A small gearbox in a toy's right leg drives one wheel, and this is its wheel-side half, made 100,000 times a year. Let x run down the leg from the hip, y rearward, and z outward from the motor's axis, where the other half meets it. The motor, 20 mm wide along y, 15 mm thick and 25 mm long, lies along x at y = 10.2 with its face at x = 60.3, a 6 mm nose, a 5.7 mm pinion that ends at x = 66.1, and a 10 mm boss on its back. Steel pins of 2 mm stand at (69.5, 10.2) and (77.7, 8.0) and end at z = 10.5; their gears are 12.7 mm across. The wheel's shaft, 6.5 mm, leaves at (72, 0) with a 16.7 mm gear. All gears end by z = 8.6. The leg's wall begins at z = 13.4 and has a 9.3 mm hole, 2 mm deep, for the shaft. Tapping screws of 2.2 mm, with 4.2 mm heads, enter at (61.5, -7) and (65, 20.3). The wheel turns at 170 rpm, and a child can push it with 30 N.

I part the gearbox on the motor's axis, so that each half holds half the can and half its nose, and draws straight out of the mould. The material is ABS, greased at the bores.

The cover is three round chambers run together, one for each gear axis. They clear the gear tips by 0.5 to 0.7 mm and have 1.2 mm walls. Blind holes of 2.05 mm locate the far ends of the pins.

The wheel hangs outside the box, so its shaft needs support as far out as possible. The bore continues through a spigot that ends at z = 15.4 and fills the hole in the leg's wall, with a shoulder behind it. The leg then backs up the bearing against the 30 N at the wheel.

Only the front 10 mm of the motor is enclosed. A 7 mm wide arm runs back along the can and hooks behind it, which saves plastic and keeps the motor from sliding. Two bosses with 1.6 mm floors take the screw heads.

The part in OpenSCAD (millimetres):

```openscad
// Right wheel cover. It is drawn with z outward, as in the brief, and mirrored at the end: in the result its spigot points to -z.

$fn = 96;
eps = 0.01;

FRONT_LEG = 72;
FRONT_WHEEL = 67;
WALL = 2;
DRAFT = 0.7;
CLEAR_D = 2.4;
BOSS_D = 4.4;
WELL_FLOOR = 1.6;
WHEEL_GAP = 0.6;
MODULE = 0.5;
PIN_D = 2;
PINION_T = 10;
WHEEL_T = 24;
WHEEL_OUT_T = 32;
MOTOR = [20, 15, 25];
MOTOR_NOSE = [6, 1.6];
NOSE_BORE = MOTOR_NOSE[0] + 0.1;

function polar(origin, radius, angle) = origin + radius * [cos(angle), sin(angle)];

WHEEL_STEP = MODULE * (PINION_T + WHEEL_T) / 2;
WHEEL_LAST_STEP = MODULE * (PINION_T + WHEEL_OUT_T) / 2;
WHEEL_AXIS = [FRONT_LEG, 0];
PIN_1 = polar(WHEEL_AXIS, WHEEL_LAST_STEP, 104);
PIN_2 = polar(PIN_1, WHEEL_STEP, -15);
WHEEL_MOTOR_Z = 51;
WHEEL_MOTOR_FACE = PIN_1[0] - 9.2;
WHEEL_BOX = 8.7;
WHEEL_WALL = 1.2;
WHEEL_PIN = [-7.5, 18];
WHEEL_CASE_SCREWS = [[61.5, -7], [65, 20.3]];
WHEEL_SHAFT_D = 6.5;

ORIGIN = [0, 0];
CASE_SPIGOT_D = WHEEL_SHAFT_D + 2.7;
WHEEL_PINS = [PIN_1, PIN_2];
WHEEL_PIN_TOP = WHEEL_PIN[0] + WHEEL_PIN[1];
WHEEL_MOTOR_BACK = WHEEL_MOTOR_FACE - MOTOR[2];
CASE_SPIGOT_TOP = FRONT_WHEEL - WHEEL_GAP - WHEEL_MOTOR_Z;

// A profile of (radius, z) revolved about an upright axis.
module turned(profile, at = ORIGIN) {
    translate(at) rotate_extrude() polygon(profile);
}

// A round post or hole, d across at z0, that widens toward z1.
module post(at, d, z0, z1, draft = DRAFT) {
    wide = d / 2 + abs(z1 - z0) * tan(draft);
    translate([at[0], at[1], min(z0, z1)])
        cylinder(h = abs(z1 - z0), r1 = z1 > z0 ? d / 2 : wide, r2 = z1 > z0 ? wide : d / 2);
}

// A hole with a lead-in at its mouth, z0. If seat is given, it has its size for only so long before z1, and draft from there to the mouth.
module hole(at, d, z0, z1, lead = 0.3, seat = 0) {
    slope = seat > 0 ? z1 - z0 - lead - seat : 0;
    r = d / 2 + slope * tan(DRAFT);
    turned([
        [0, z0 - 0.05], [r + lead + 0.05, z0 - 0.05], [r, z0 + lead],
        if (slope > 0) [d / 2, z1 - seat],
        [d / 2, z1], [0, z1]
    ], at);
}

// A box between the pairs x, y and z; with draft it widens from the first z to the second.
module block(x, y, z, draft = 0) {
    size = [x[1] - x[0], y[1] - y[0]];
    high = abs(z[1] - z[0]);
    grow = high * tan(draft);
    translate([(x[0] + x[1]) / 2, (y[0] + y[1]) / 2, z[0]])
        mirror([0, 0, z[1] < z[0] ? 1 : 0])
            linear_extrude(height = high, scale = [1 + 2 * grow / size[0], 1 + 2 * grow / size[1]])
                square(size, center = true);
}

// A narrow straight band with round ends.
module stroke(p, q, wide, z0, z1) {
    translate([0, 0, z0]) linear_extrude(height = z1 - z0) hull() {
        translate(p) circle(d = wide);
        translate(q) circle(d = wide);
    }
}

// A round with two flats, which face y.
module flatted(d, across, z0, z1) {
    translate([0, 0, z0]) linear_extrude(height = z1 - z0) intersection() {
        circle(d = d);
        square([2 * d, across], center = true);
    }
}

// The motor's section, larger by by.
module can(by, z0, z1) {
    flatted(MOTOR[0] + 2 * by, MOTOR[1] + 2 * by, z0, z1);
}

module wheel_motor_place() {
    translate([WHEEL_MOTOR_FACE, PIN_1[1], 0]) rotate([90, 0, 90]) children();
}

// The gears' room on one side of the motor's axis, larger by wall.
module wheel_chamber(wall, z1 = 0) {
    rooms = [
        [WHEEL_AXIS, MODULE * (WHEEL_OUT_T + 2) + 0.9],
        [PIN_1, MODULE * (WHEEL_T + 2) + 1.2],
        [PIN_2, MODULE * (WHEEL_T + 2) + 0.9]
    ];
    for (room = rooms)
        post(room[0], room[1] + 2 * wall - 0.2, WHEEL_BOX + wall, z1);
}

module motor_room() {
    intersection() {
        wheel_motor_place() can(0.05, -MOTOR[2] - 0.05, 1);
        block([0, WHEEL_MOTOR_FACE + 0.11], [-20, 40], [-1, 20], -DRAFT);
    }
}

module spigot() {
    r = CASE_SPIGOT_D / 2;
    shoulder = CASE_SPIGOT_TOP - WALL - 0.05;
    turned([
        [0, WHEEL_BOX], [r + 1, WHEEL_BOX], [r + 0.95, shoulder], [r, shoulder],
        [r, CASE_SPIGOT_TOP - 0.3], [r - 0.3, CASE_SPIGOT_TOP], [0, CASE_SPIGOT_TOP]
    ], WHEEL_AXIS);
}

// The cover, toward the wheel. The wheel's shaft runs in greased bores, at 170 rpm.
module wheel_case() {
    y = PIN_1[1];
    floor_z = WHEEL_BOX;
    flat = MOTOR[1] / 2 + 0.05;
    difference() {
        union() {
            wheel_chamber(WHEEL_WALL);
            intersection() {
                wheel_motor_place() can(WHEEL_WALL + 0.05, -11, 2);
                block([WHEEL_MOTOR_FACE - 10, WHEEL_MOTOR_FACE + 1.55], [-20, 40], [0, 20], -DRAFT);
            }
            // the motor room leaves a strap over the motor and a hook behind it
            block([WHEEL_MOTOR_BACK - 1.3, WHEEL_MOTOR_FACE], [y - 3.5, y + 3.5], [5.4, flat + WHEEL_WALL]);
            block([WHEEL_MOTOR_FACE + 1, PIN_1[0] - 4], [y - 4.6, y + 4.6], [floor_z + WHEEL_WALL, 0], 0.6);
            for (p = WHEEL_PINS)
                post(p, BOSS_D, WHEEL_PIN_TOP + 1, floor_z);
            stroke(WHEEL_CASE_SCREWS[0], WHEEL_AXIS, 3.6, 0, WELL_FLOOR - 0.1);
            stroke(WHEEL_CASE_SCREWS[1], PIN_1, 3.6, 0, WELL_FLOOR - 0.1);
            spigot();
            for (p = WHEEL_CASE_SCREWS)
                post(p, 5.6, WELL_FLOOR, 0);
        }
        wheel_chamber(0, -eps);
        motor_room();
        wheel_motor_place() {
            post(ORIGIN, NOSE_BORE, -1, 1.7 + eps, 0);
            post(ORIGIN, 6.8, 1.7, 6, 0);
        }
        hole(WHEEL_AXIS, WHEEL_SHAFT_D + 0.1, floor_z, CASE_SPIGOT_TOP + 1, seat = 1.5);
        for (p = WHEEL_PINS)
            hole(p, PIN_D + 0.05, floor_z, WHEEL_PIN_TOP + 0.1, 0.2);
        for (p = WHEEL_CASE_SCREWS)
            post(p, CLEAR_D, -1, 3, 0);
    }
}

mirror([0, 0, 1]) wheel_case();
```
